Two heavy batteries stand on the steel floor of a site machine, one along each side. Each needs something low down on both long sides to stop it sliding when the machine turns or bumps. That is four pieces per machine, 240 a year, all alike.

A battery is 483 long, 170 wide and 240 high, and weighs 44 kg. From the machine's centre line its sides are at 78 and 248. An oil tank reaches out to 65, and the frame's side wall begins at 262, so there is a strip 13 or 14 wide to work in. Clamps hold the battery down from above, and other pieces locate its ends.

Batteries are lifted straight up for replacement, so leave at least 3 mm free beside them. Design for 3 g sideways. Acid-free, but damp.

The strip beside the battery is too narrow for an angle with a foot, so the stop is a plain upright plate welded to the floor by its lower edge. It is laser-cut from 6 mm S355. With 4 mm of play to the battery, it uses 10 of the 13 mm available.

It is 40 high: enough to catch the case near its base, and low enough that the battery soon clears it when lifted. At 300 long it bears on well over half the battery's length, so the plastic case is not loaded at a point.

At 3 g the battery pushes with 1.3 kN. Even if all of it acts at the top edge, that is 52 N m on a 300 x 6 root, or about 29 MPa. The upper corners are rounded to 10 so a battery coming down slightly askew is not cut.

The model, in build123d:

```python
"""Battery stop, drawn lying flat: x runs along the machine, with the battery's middle at 908; y is the height above the ground, with the top of the steel floor at 108; z is the plate's thickness."""

from functools import cache
from build123d import *

THIN = 6
BELLY = 100
FLOOR_T = 8
DECK = BELLY + FLOOR_T
BATTERY_X = 908
BATTERY_STOP = (300, 40)
UP = (0, 0, 1)


def outline(*corners):
    """A polygon; a corner (x, y, r) is rounded."""
    with BuildSketch() as sketch:
        Polygon(*[corner[:2] for corner in corners], align=None)
        for x, y, *radius in corners:
            if radius:
                fillet(sketch.vertices().sort_by_distance((x, y, 0))[0], radius[0])
    return sketch.sketch


def flat(profile, t):
    extrude(profile, t, dir=UP)


@cache
def make_battery_stop():
    (x0, x1), top = [BATTERY_X + s * BATTERY_STOP[0] / 2 for s in (-1, 1)], DECK + BATTERY_STOP[1]
    with BuildPart() as stop:
        flat(outline((x0, DECK), (x1, DECK), (x1, top, 10), (x0, top, 10)), THIN)
    return stop.part


result = make_battery_stop()
```
